Please design the belly of a 0.44 kg indoor quadcopter, 2,000 a year. Datum: body centre at floor level, x forward, z up, mm.

- Canopy: meets it at z 45, on an outline through x 51.5 and -48, y ±47 and (±36, ±36).
- Four arms on the diagonals: seats at z 41.8, 2 mm screws from below at radii 35.5 and 43. From radius 45.5 a soft collar surrounds each arm, 19.5 wide, its underside at z 42.2.
- Four rotor cages: each bears upward at z 35, radius 38, with a 2 mm screw 6.5 to the left (facing outward) and a 2.1 mm peg 6.5 to the right.
- Battery tray: underside z 49, held at (±11, ±35) by screws that rise into the canopy.
- Flight board: spacers end at z 40.2, on the x and y axes at radius 21.6. It sheds 2.5 W; air leaves through the roof.
- Switch slider: (0, 28.5), 2 mm travel.
- Two aerial leads leave at the tail.

A collision puts 2.7 N m sideways on an arm.

Arms, cages, canopy and flight board all bolt to this piece, so it needs stiffness at little weight: PA6-GF30, injection moulded, with a 1 mm floor and drafted walls.

Each arm stands on a pedestal 6.6 mm wide that takes both root screws, with a 0.9 mm web out to the wall. The pedestals and tray posts are hollow from below, so the screw heads sit up inside them on 1.2 mm of material and short screws reach. The rim is notched to the collar's shape less 0.1 mm, so the collar is squeezed and helps the screws against the 2.7 N m. How they share it needs a test.

Beside each pedestal stand two bosses, one drilled for the cage's screw and one for its peg, with 0.5 mm fillets at the root. Four more bosses carry the board. The tray posts end in short spigots that locate the tray.

Twelve slots of 2.2 x 14 mm let cooling air in under the board. The floor also has the switch's opening, and the tail a notch for the aerial leads.

The part in build123d (millimetres):

```python
"""Chassis."""

import math
from functools import cache
from build123d import *

ROTOR_XY = 96
ROTOR_REACH = ROTOR_XY * math.sqrt(2)
HEADINGS = (-45, -135, 135, 45)  # front right, rear right, rear left, front left
SIDES = (1, -1)
DRAFT = 1
PILOT_D, CLEAR_D, BOSS_D, WELL_D, POST_D = 1.6, 2.3, 4.4, 4.4, 6.6  # for 2 mm thread-forming screws
PAD_R = 97.8
PAD_Y = 6.5
PEG_D = 2.2
BELLY_Z = 35
SEAM_Z = 45
FLOOR_T = 1
CHASSIS_R = 5
BEAM, CORNER, NOSE_X, TAIL_X, TAIL_LEAN = 47, 36, 51.5, -48, 13
TAIL = ((TAIL_X, 0, SEAM_Z), 180, TAIL_LEAN)
FLANKS = [((0, -BEAM, SEAM_Z), -96, 22), ((0, -BEAM, SEAM_Z), -83, 22), ((CORNER, -CORNER, SEAM_Z), -45, 8),
          ((-CORNER, -CORNER, SEAM_Z), -135, 8), ((NOSE_X, 0, SEAM_Z), 0, 12), TAIL]
BELLY_LEANS = (-42, -42, -12, -12, -25, -25)
CASE_SCREWS = [(x * 11, y * 35) for x in SIDES for y in SIDES]
EAR_HOLE_D = 3.7
EAR_PLAY = 0.25
VENT_X, VENT_Y, VENT = (5, 9.5, 14), 11, (2.2, 14)  # air comes in through the belly
FLANK_LUG, FLANK_LUG_AT = (3.5, 1.2), (-1.5, 43)
WHIP_NOTCH = (6, 2.2)
ARM_Z = 51
ARM_ROWS = [(32, 8.8, 9, 7.8), (62, 8.7, 8.8, 7.7), (92, 8.3, 7.6, 7.3), (122, 7.2, 4.8, 6.4)]
OVAL_WEIGHT = 0.9
ROOT_SCREWS = (35.5, 43)
ARM_SEAT_Z = 41.8
POST_FLOOR = 1.2
ARM_RIB_T = 0.9
COLLAR_FROM, COLLAR_TO, COLLAR_T, COLLAR_SQUEEZE = 45.5, 55, 1, 0.1
TRAY_Z = 49
TRAY_T = 1
PACK_Z = TRAY_Z + TRAY_T
FLIGHT_Z = 41.2
FLIGHT_HOLES = 30.5
SLEEVE_PROUD = 1
SWITCH_Y = 28.5
SWITCH_SLOT = (6.5, 4.5)


def facet_plane(point, heading, lean, side=1, inset=0):
    """The plane of a facet, its normal outward; side -1 gives the mirrored one."""
    h, v = math.radians(heading * side), math.radians(lean)
    normal = Vector(math.cos(h) * math.cos(v), math.sin(h) * math.cos(v), math.sin(v))
    return Plane(Vector(point[0], point[1] * side, point[2]) - normal * inset, z_dir=normal)


def faceted(facets, radius, inset=0, sides=SIDES):
    """What lies behind all the facets, less inset, with its edges rounded."""
    with BuildPart() as block:
        with Locations((0, 0, 60)):
            Box(160, 160, 120)
        for point, heading, lean in facets:
            for side in sides if heading % 180 else sides[:1]:
                split(bisect_by=facet_plane(point, heading, lean, side, radius), keep=Keep.BOTTOM)
        offset(amount=radius - inset, kind=Kind.ARC)
    return block.part


def half_oval(x, half, high, z):
    """A full half oval across x, standing on height z; it hangs from there if high is negative."""
    lean = abs(high) * math.tan(math.radians(1.5 * DRAFT))
    quarters = [Edge.make_bezier((x, s * half, z), (x, s * (half - lean), z + high), (x, 0, z + high), weights=[1, OVAL_WEIGHT, 1]) for s in SIDES]
    return Face(Wire([*quarters, Edge.make_line((x, -half, z), (x, half, z))]))


def slab(x0, x1):
    return Solid.make_box(x1 - x0, 200, 200, Plane((x0, -100, -50)))


def post(d, z0, z1, draft=DRAFT):
    """A round boss or core pin that is d across at its free end z1 and widens toward its root z0."""
    root = d / 2 + abs(z1 - z0) * math.tan(math.radians(draft))
    return Solid.make_cone(root, d / 2, abs(z1 - z0), Plane((0, 0, z0), z_dir=(0, 0, z1 - z0)))


def pin(d, z0, z1):
    """A straight core pin for a screw's hole."""
    return Solid.make_cylinder(d / 2, z1 - z0, Plane.XY.offset(z0))


@cache
def arm_half(side, grow=0):
    """The solid upper (1) or lower (-1) half of an arm, grown all round."""
    with BuildPart() as half:
        loft([half_oval(x, w + grow, side * ((up if side > 0 else down) + grow), ARM_Z) for x, w, up, down in ARM_ROWS])
    return half.part


@cache
def chassis_body(inset):
    with BuildPart() as body:
        add(faceted([(p, h, lean) for (p, h, _), lean in zip(FLANKS, BELLY_LEANS)] + [((0, 0, BELLY_Z), 0, -90)], CHASSIS_R, inset))
        split(bisect_by=Plane.XY.offset(SEAM_Z + inset), keep=Keep.BOTTOM)
    return body.part


LIMBS = [Rot(0, 0, heading) for heading in HEADINGS]

pad_r, floor = ROTOR_REACH - PAD_R, BELLY_Z + FLOOR_T / 2
with BuildPart() as root:  # the pedestal under an arm, with the bosses for the cage's screw and peg
    with BuildSketch(Plane.XY.offset(ARM_SEAT_Z)):
        SlotCenterPoint((sum(ROOT_SCREWS) / 2, 0), (ROOT_SCREWS[1], 0), POST_D)
    extrude(amount=floor - ARM_SEAT_Z, taper=-DRAFT)
    with Locations((pad_r, PAD_Y), (pad_r, -PAD_Y)):
        add(post(BOSS_D - 0.4, BELLY_Z, ARM_SEAT_Z - 1))
with BuildPart() as webs:  # from each pedestal to the wall
    with BuildSketch(Plane.XY.offset(ARM_SEAT_Z - 0.4)):
        with PolarLocations(ROOT_SCREWS[1] + POST_D, 4, 45):
            Rectangle(POST_D + 1, ARM_RIB_T)
    extrude(amount=BELLY_Z - ARM_SEAT_Z, taper=-DRAFT / 2)
    add(chassis_body(0.7 * FLOOR_T), mode=Mode.INTERSECT)
with BuildPart() as posts:
    with Locations(*CASE_SCREWS):
        add(post(POST_D, floor, TRAY_Z))
        add(post(EAR_HOLE_D - EAR_PLAY, TRAY_Z, PACK_Z - 0.2))
    add(faceted([(p, h, lean) for (p, h, _), lean in zip(FLANKS, BELLY_LEANS)][:2] + [((0, 0, BELLY_Z), 0, -90)], CHASSIS_R, FLOOR_T / 2), mode=Mode.INTERSECT)
with BuildPart() as chassis:
    add(chassis_body(0))
    with BuildSketch(Plane.XY.offset(BELLY_Z)):
        with Locations(*[(FLANK_LUG_AT[0], s * FLANK_LUG_AT[1]) for s in SIDES]):
            Rectangle(*FLANK_LUG)
    extrude(amount=SEAM_Z - BELLY_Z - 1, taper=-DRAFT / 2)
    add(chassis_body(FLOOR_T), mode=Mode.SUBTRACT)
    with PolarLocations(0, 4, 45):
        add(arm_half(-1, COLLAR_T - COLLAR_SQUEEZE) & slab(COLLAR_FROM - 1, COLLAR_TO + 5), mode=Mode.SUBTRACT)
        add(root.part)
    bosses = [(limb * Pos(pad_r, s * PAD_Y, BELLY_Z + FLOOR_T)).position for limb in LIMBS for s in SIDES]
    fillet([edge for edge in chassis.edges() for at in bosses if all((edge @ t - at).length < BOSS_D / 2 for t in (0, 0.5, 1))], FLOOR_T / 2)
    add([posts.part, webs.part])
    with PolarLocations(FLIGHT_HOLES / math.sqrt(2), 4):
        add(post(BOSS_D, floor, FLIGHT_Z - SLEEVE_PROUD))
        add(pin(PILOT_D, BELLY_Z, FLIGHT_Z), mode=Mode.SUBTRACT)
    with Locations(*CASE_SCREWS):
        add(post(WELL_D, BELLY_Z - 1, TRAY_Z - POST_FLOOR), mode=Mode.SUBTRACT)
        add(pin(CLEAR_D, BELLY_Z, PACK_Z), mode=Mode.SUBTRACT)
    with PolarLocations(0, 4, 45):
        with Locations(*[(r, 0) for r in ROOT_SCREWS]):
            add(post(WELL_D, BELLY_Z - 1, ARM_SEAT_Z - POST_FLOOR), mode=Mode.SUBTRACT)
            add(pin(CLEAR_D, BELLY_Z, ARM_SEAT_Z), mode=Mode.SUBTRACT)
        with Locations((pad_r, PAD_Y)):
            add(pin(PILOT_D, BELLY_Z, ARM_SEAT_Z - 1), mode=Mode.SUBTRACT)
        with Locations((pad_r, -PAD_Y)):
            add(post(PEG_D + 0.1, BELLY_Z, ARM_SEAT_Z - 2, DRAFT / 2), mode=Mode.SUBTRACT)
    with BuildSketch(Plane.XY.offset(BELLY_Z)):
        with Locations(*[(sx * x, sy * VENT_Y) for x in VENT_X for sx in SIDES for sy in SIDES]):
            SlotOverall(VENT[1], VENT[0], rotation=90)
        with Locations((0, SWITCH_Y)):
            RectangleRounded(*SWITCH_SLOT, 1)
    extrude(amount=FLOOR_T, mode=Mode.SUBTRACT)
    with Locations((TAIL_X, 0, SEAM_Z)):
        Box(8, WHIP_NOTCH[0], 2 * WHIP_NOTCH[1], mode=Mode.SUBTRACT)

result = chassis.part
```
